Oil from a turbocharger runs back into the engine block by its own weight, through a hose of 22 mm bore. This part joins the hose to the block. Its socket in the block's upper face is 22.25 mm wide and 10 mm deep, and a 10 mm drain hole leads on from its floor. The oil may reach 150 °C, there is no pressure, and the hose is held by a clip about 10 mm wide. The works needs 60,000 a year.

Nothing here calls for more than a length of tube. I take mild steel, 22 mm outside with a 1.5 mm wall, sawn to 26 mm and painted black outside, except on the 10 mm that go into the socket. These stay bare and free of grease, as retaining compound cures and grips on metal, not on paint.

Ten millimetres sit in the socket, and 16 mm stand out for the hose and its clip. The 19 mm bore has 3.6 times the area of the drain below, so the stub never holds the oil back.

Retaining compound fills the 0.125 mm gap round the tube and seals it. That saves a thread in the block and a hexagon on the part. The tube has no bead: with no pressure in the line, the clip alone has to keep the hose on.

CAD program (CadQuery, mm):

```python
"""Oil return stub."""

import cadquery as cq

PIPE_WALL = 1.5
STUB_SIZE = (22, 26)


def make_stub(d, length):
    return (
        cq.Workplane("XY")
        .circle(d / 2)
        .circle(d / 2 - PIPE_WALL)
        .extrude(length)
    )


result = make_stub(*STUB_SIZE)
```
